The track frames of a 400 kg robot are bolted to the ends of steel tubes, 40 mm outside and 32 inside, that run right across its hull. This part closes a tube's end and takes the bolt. The tube stops 6 mm short of the frame's flat inner face. An M12 screw comes through the frame on the tube's axis and reaches 18 mm past that face. The worst case, a full water jet fired sideways, bends each joint with about 170 N m. Mud and water surround it, and none may enter the tube. Build 400 a year.

A 4 mm tube wall can't hold an M12 thread, so the end needs solid metal. I turn a plug from S355 bar, which welds well to the tube.

Its flange is 40 mm across, flush with the tube, and 6 mm thick to fill the gap up to the frame. The weld runs round the joint behind the flange, away from the seating face. Behind it a spigot of 31.6 mm enters the 32 mm bore for 29 mm and holds the plug square while it is welded.

The bending pries the frame about the flange's chamfered edge, 19 mm from the screw's axis: 170 / 0.019 = 8.9 kN, well within what a tightened M12 holds. The thread is 22 mm deep for the 18 mm of screw. It is blind, with about 5 mm of steel left behind the drill's point, so no water gets into the tube along the thread.

The model, in build123d:

```python
"""Tube plug."""

from build123d import *

BASE = (Align.CENTER, Align.CENTER, Align.MIN)
UP, DOWN = (0, 0, 1), (0, 0, -1)
COARSE = {3: 0.5, 4: 0.7, 5: 0.8, 6: 1, 8: 1.25, 10: 1.5, 12: 1.75}
OUTRIGGER_D = 40
CROSS_TUBE_WALL = 4
TUBE_PLUG_FLANGE = 6


def frame(origin, z_dir=UP, x_dir=None):
    return Location(Plane(origin, x_dir=x_dir, z_dir=z_dir))


def outline(points, plane=Plane.XY, radius=0):
    """A sketch with straight sides, its corners rounded if a radius is given."""
    area = sum(a[0] * b[1] - a[1] * b[0] for a, b in zip(points, [*points[1:], points[0]]))
    with BuildSketch(plane) as sketch:
        Polygon(*(points if area > 0 else points[::-1]), align=None)
        if radius:
            fillet(sketch.vertices(), radius)
    return sketch.sketch


def half_section(*corners):
    """The section of a turned piece through corners (diameter, z) or (diameter, z, chamfer)."""
    spots, points = [Vector(c[0] / 2, c[1]) for c in corners], []
    for k, corner in enumerate(corners):
        here, near = spots[k], (spots[k - 1], spots[(k + 1) % len(spots)])
        points += [here + (other - here).normalized() * corner[2] for other in near] if len(corner) > 2 else [here]
    return outline([(p.X, p.Y) for p in points], Plane.XZ)


def tapped(at, along, size, length, through=False):
    """A tapped hole; size is a coarse metric diameter, or (diameter, pitch)."""
    d, pitch = size if isinstance(size, tuple) else (size, COARSE[size])
    return dict(at=tuple(at), along=tuple(along), d=round(d - pitch + 0.001, 1) if d < 14 else round(4 * (d - pitch)) / 4, depth=length if through else length + 3 * pitch,
                tap=d, pitch=pitch, tap_depth=length, through=through)


def drill(holes):
    """Cuts holes into the part that is being built; blind ones end in the drill's point."""
    for hole in holes:
        with Locations(frame(hole["at"], hole["along"])):
            Cylinder(hole["d"] / 2, hole["depth"], align=BASE, mode=Mode.SUBTRACT)
            if "tap" in hole:
                Cylinder(hole["tap"] / 2, hole["tap_depth"], align=BASE, mode=Mode.SUBTRACT)
            if not hole["through"]:
                with Locations((0, 0, hole["depth"])):
                    Cone(hole["d"] / 2, 0, 0.3 * hole["d"], align=BASE, mode=Mode.SUBTRACT)


OUTRIGGER_HOLE = BOSS_HOLE = [tapped((0, 0, 0), DOWN, 12, 22)]

spigot, length = OUTRIGGER_D - 2 * CROSS_TUBE_WALL - 0.4, 35
with BuildPart() as plug:
    revolve(half_section((0, 0), (OUTRIGGER_D, 0, 1), (OUTRIGGER_D, -TUBE_PLUG_FLANGE), (spigot, -TUBE_PLUG_FLANGE), (spigot, -length, 1), (0, -length)), Axis.Z)
    drill(OUTRIGGER_HOLE)

result = plug.part
```
